Two equipment cabinets hang on the flanks of a vehicle, one for controls, one for batteries. Design the body of back, floor, roof and front edges; separate end walls are welded on to close it. x = 0 is the cabinet's middle, y = 0 the vehicle's flat steel side, z the height above the floor.

- Outside: z = 42 to 396, front plane at y = -220, end walls from x = 648 outward on both sides.
- M8 threads in the vehicle's side for the cabinet: x = ±590 at z = 80 and 356, x = ±200 at z = 356. For its contents: x = ±55 and ±585 at z = 140 and 300.
- Cable openings in that side, 48 high with round ends: 90 long at (0, 92), 150 long at (±495, 356).
- Door seals press on the front plane in a band 4 to 18 inside the upper and lower edges.
- A vent in the roof needs a 22.3 hole.

Two batteries of 42 kg, centred 97 from the back, stand on four skids: tubes 20 square, welded to the floor from back to front at x = ±140 and ±500. They are also screwed to the eight threads for contents. Dust and splashes. 80 a year.

Back, floor, roof and front edges can be one sheet, which leaves no seam for splashes along the cabinet's length. I laser-cut it from 2 mm DC01 and fold it four times. It is powder-coated only after end walls and skids are welded on, since welding would burn the coat.

The front edges turn in by 20. Each bend has an outside radius of 4, so the flat starts just where the seal's band does and reaches 2 beyond it. These returns also stiffen floor and roof.

The batteries weigh 0.82 kN: at 97 from the back that is 80 N m. Spread evenly over the 980 mm that they cover, it would put about 122 MPa on the floor alone, before returns and end walls help. But the skids bring it in at four places, 20 N m each, and at their rear ends the floor sees more than that. What holds the batteries in service is their eight M8 screws: each bears 0.1 kN of the weight, and the upper four, 160 above the lower, a pull of about 0.13 kN each, which is little for an M8. While a battery slides in or out those screws are missing: if 100 mm of the floor's width took a skid's 20 N m, it would see 300 MPa, and DC01 may yield from 140. So a bar 42 high must first be laid on the ground under the front edge, long enough to pass beneath all four skids.

All fourteen screw holes are 10 across, 1 more than usual for M8, since they must meet threads spread over 1.2 m. The three cable openings match those behind, so one grommet can line both walls. The vent's hole is at x = -220, 123 out from the back. One shell serves both cabinets.

The model, in build123d:

```python
"""Cabinet shell."""

from build123d import *

BEAM_Y = 560
CABLE_SLOTS = [(0, 92, 90), (-495, 356, 150), (495, 356, 150)]  # x, z and length, through beam and cabinet
CABLE_SLOT_H = 48
CABINET_L, CABINET_LOW, CABINET_TOP, CABINET_Y = 1300, 42, 396, 800
DOOR_D = 17
DOOR_GAP = 3
CABINET_D = CABINET_Y - DOOR_D - DOOR_GAP - BEAM_Y
CABINET_T = 2
CABINET_RETURN = 20
VENT_X = -220
VENT_Y = 683
SHELL_SCREWS = [(s * x, z) for s in (-1, 1) for x, z in ((590, 80), (590, 356), (200, 356))]  # they hold the cabinet itself
CABINET_SCREWS = [(x, z) for x in (-585, -55, 55, 585) for z in (140, 300)]  # they hold what is in it
BUTTON_HOLE = 22.3
CLEARANCE = {3: 3.4, 4: 4.5, 5: 5.5, 6: 6.6, 8: 9, 10: 11, 12: 13.5, 16: 17.5}


def folded(points, thickness, radius, plane=Plane.XY):
    """The section of a folded sheet: the points run along one face, and the metal lies to their left."""
    spots = [Vector(*p) for p in points]
    ways = [(b - a).normalized() for a, b in zip(spots, spots[1:])]
    lefts = [Vector(-w.Y, w.X) for w in ways]
    mitres = [lefts[0], *((a + b) / (1 + a.dot(b)) for a, b in zip(lefts, lefts[1:])), lefts[-1]]
    backs = [p + m * thickness for p, m in zip(spots, mitres)]
    with BuildSketch(plane) as section:
        Polygon(*spots, *backs[::-1], align=None)
        for face, back, a, b in zip(spots[1:], backs[1:], ways, ways[1:]):
            outer, inner = (face, back) if a.cross(b).Z > 0 else (back, face)
            fillet(section.vertices().sort_by_distance(inner)[0], radius)
            fillet(section.vertices().sort_by_distance(outer)[0], radius + thickness)
    return section.sketch


front, low, top = -CABINET_D, CABINET_LOW, CABINET_TOP
with BuildPart() as shell:
    section = folded([(front, low + CABINET_RETURN), (front, low), (0, low), (0, top), (front, top), (front, top - CABINET_RETURN)], CABINET_T, CABINET_T, Plane.YZ)
    extrude(section, amount=CABINET_L / 2 - CABINET_T, both=True)
    with BuildSketch(Plane.XZ):
        with Locations(*SHELL_SCREWS, *CABINET_SCREWS):
            Circle(CLEARANCE[8] / 2 + 0.5)
        for x, z, length in CABLE_SLOTS:
            with Locations((x, z)):
                SlotOverall(length, CABLE_SLOT_H)
    extrude(amount=CABINET_T, mode=Mode.SUBTRACT)
    with Locations((VENT_X, BEAM_Y - VENT_Y, top)):
        Hole(BUTTON_HOLE / 2, CABINET_T)

result = shell.part
```
